This panel closes the opening in the nose cover of a driverless vehicle and carries its lamps, stop button and camera window. Heights are from the chassis rim's top, angles from straight ahead.

- The cover is ABS. Its inner face is a cone of radius 483.5 mm at the rim, leaning in 2°. It stays plain to 36.7° each side, then rounds a corner.
- Cover opening: half width 287 mm at the rim, 279 at its top, 91 high.
- A lip on the chassis stands behind, at radius 479.
- Two lamps, 116 x 23 mm, at ±28°, height 31.
- Stop button pocket, 48 x 35 mm, at 28° to the left looking outward, height 73.
- Camera window, 108 mm wide, central, from the rim to height 40.
- Two radio antennas sit behind it at ±10°.
- It may be kicked. 300 a year.

Because the cover's inner face is a plain cone up to 36.7 degrees, the panel can be a flat sheet bent in one direction. I end it at 36.8 degrees, where the corner begins. It is cut flat on a router with all its openings and bent hot over a form, so no mould is needed for a part nearly 600 mm wide. A laser would melt the edges of ABS and give off hydrogen cyanide; the smallest inside corners, of 3.5 mm radius, let a 6 mm cutter through.

ABS bonds to the cover and lets the antennas work through it, which sheet metal would not. The sheet is 3 mm thick. With a 0.1 mm glue line its back lies 1.4 mm in front of the chassis lip, so a kick at the foot is soon backed up.

The panel reaches 6 mm above the cover's opening to give a bonding lap, and its foot stands 0.3 mm clear of the rim. The camera cut runs out through the lower edge, which leaves no thin bridge under the window.

The model, in FreeCAD:

```python
"""Front panel, drawn with straight ahead along +x. Heights run from the floor; the chassis rim's top lies at BAND_TOP."""

import math
import FreeCAD as App
import Part
from FreeCAD import Vector

BODY_R = 487
BAND_TOP = 70
COVER_FOOT = BAND_TOP + 0.3                       # cover and panel end clear of the chassis rim
COVER_DRAFT = 2
WALL = 3.5
PANEL_T = 3
FRONT_WINDOW = (287, 279, 161)
PANEL_SWEEP, PANEL_LAP = 36.8, 6                  # the panels lap behind the covers
BOND = 0.1                                        # glue line
LAMP_ANGLE, LAMP_Z, LAMP = 28, 101, (116, 23, 3.5)
STOP_Z, STOP_POCKET = 143, (48, 35, 7)
CAMERA_Z, CAMERA_WINDOW = 90, (108, 40, 3.5)


def tan(degrees):
    return math.tan(math.radians(degrees))


def lean(z):
    """How far the cover's wall has leaned in at height z."""
    return (z - BAND_TOP) * tan(COVER_DRAFT)


PANEL_FACE = WALL + BOND
PANEL_BACK = PANEL_FACE + PANEL_T


def prism(size, z, angle=0, reach=(BODY_R + 10, 440)):
    """A window's outline (width, height, corner radius) run inward through the panel."""
    width, height, radius = size
    bar = Part.makeBox(reach[0] - reach[1], width, height, Vector(reach[1], -width / 2, z - height / 2))
    bar = bar.makeFillet(radius, [e for e in bar.Edges if e.BoundBox.XLength > 1])
    return bar.rotated(Vector(0, 0, 0), Vector(0, 0, 1), angle)


CAMERA_CUT = ((CAMERA_WINDOW[0], CAMERA_WINDOW[1] + 10, CAMERA_WINDOW[2]), CAMERA_Z - 5)      # it runs out through the panel's lower edge
FRONT_CUTS = [(*CAMERA_CUT, 0), (LAMP, LAMP_Z, -LAMP_ANGLE), (LAMP, LAMP_Z, LAMP_ANGLE), (STOP_POCKET, STOP_Z, LAMP_ANGLE)]

top = FRONT_WINDOW[2] + PANEL_LAP
points = [Vector(BODY_R - inset - lean(z), 0, z) for inset, z in ((PANEL_BACK, COVER_FOOT), (PANEL_BACK, top), (PANEL_FACE, top), (PANEL_FACE, COVER_FOOT))]
profile = Part.Face(Part.makePolygon(points + points[:1]))
profile.rotate(Vector(0, 0, 0), Vector(0, 0, 1), -PANEL_SWEEP)
sheet = profile.revolve(Vector(0, 0, 0), Vector(0, 0, 1), 2 * PANEL_SWEEP)
for size, z, angle in FRONT_CUTS:
    sheet = sheet.cut(prism(size, z, angle))

result = sheet
Part.show(result)
```
